- Keeps chips out of a ball nut and grease in, at each end: two a nut, 40,000 a year.
- Datum: the nut's end face, depths measured inward.
- Seat: a round recess, 15.5 mm in diameter and 4.5 deep.
- Held by an M3 set screw that comes in radially at a depth of 2.5 mm and bites into the rim.
- Screw passing through: 12 mm, 4 mm lead, right hand. Its groove has a root of 9.85 mm and is shaped for 2.381 mm balls on a 12.3 mm circle.
- The screw turns at up to 600 rpm. Drag should be negligible, since the motor has little torque to spare.
- Wood dust, fine chips, grease.

A plain ring would leave the screw's groove open, and chips would walk in along it. This one carries a rib that fills the groove as the screw turns.

The rib has a radius of 1.1 mm on the ball circle and clears the groove by about 0.1 mm. The 12.2 mm bore clears the crest by the same amount. It scrapes off chips without pressing on the screw, so it costs almost no torque. The finest dust can still pass.

Those gaps are for a centred ring. The set screw pushes it across by the 0.05 mm of play in its seat, which leaves about 0.05 mm at the crest on that side. Tightened hard, it would bend the ring onto the ball screw and make it drag. So turn it only until the ring no longer shifts, and check that the ball screw still runs freely.

PA6 takes the bite of the set screw and runs well on greased steel. The rib covers 270°. Because it is less than a full turn, two mould cores can part along its crest and draw straight out, with no unscrewing.

The ring is 15.4 mm outside and 4 mm wide, so it slips into the recess and can be turned until its rib meets the groove. A 0.3 mm chamfer on the inner end leads it in.

The model, in build123d:

```python
"""Wiper. z = 0 is its middle, where the rib that runs in the screw's groove crosses +x.

In place, z = 0 lies 2.5 deep from the nut's end face, and +z points into the nut.
"""

from build123d import *

LEAD_IN = 0.3
LEAD = 4.0
BALL_CIRCLE_D = 12.3
WIPER_D, WIPER_BORE, WIPER_W = 15.4, 12.2, 4.0
RIB_R, RIB_ANGLE = 1.1, 270.0
BALL_R = BALL_CIRCLE_D / 2


def helical(section, turns=1.0):
    """Sweeps a section (x the radius, y along the axis) up the right-hand helix that starts on +x at z = 0."""
    with BuildPart() as coil:
        with BuildLine() as path:
            Helix(LEAD, LEAD * turns, BALL_R)
        with BuildSketch(Plane.XZ):
            add(section)
        sweep(path=path.line, is_frenet=True)
    return coil.part


with BuildSketch() as rib:
    with Locations((BALL_R, 0)):
        Circle(RIB_R)
thread = helical(rib.sketch, RIB_ANGLE / 360)
with BuildPart() as wiper:
    Cylinder(WIPER_D / 2, WIPER_W)
    chamfer(wiper.edges().group_by(Axis.Z)[-1], LEAD_IN)
    Cylinder(WIPER_BORE / 2, WIPER_W, mode=Mode.SUBTRACT)
    with Locations(Location((0, 0, -LEAD * RIB_ANGLE / 720), (0, 0, -RIB_ANGLE / 2))):
        add(thread)
    Box(2 * WIPER_D, 2 * WIPER_D, WIPER_W, mode=Mode.INTERSECT)

result = wiper.part
```
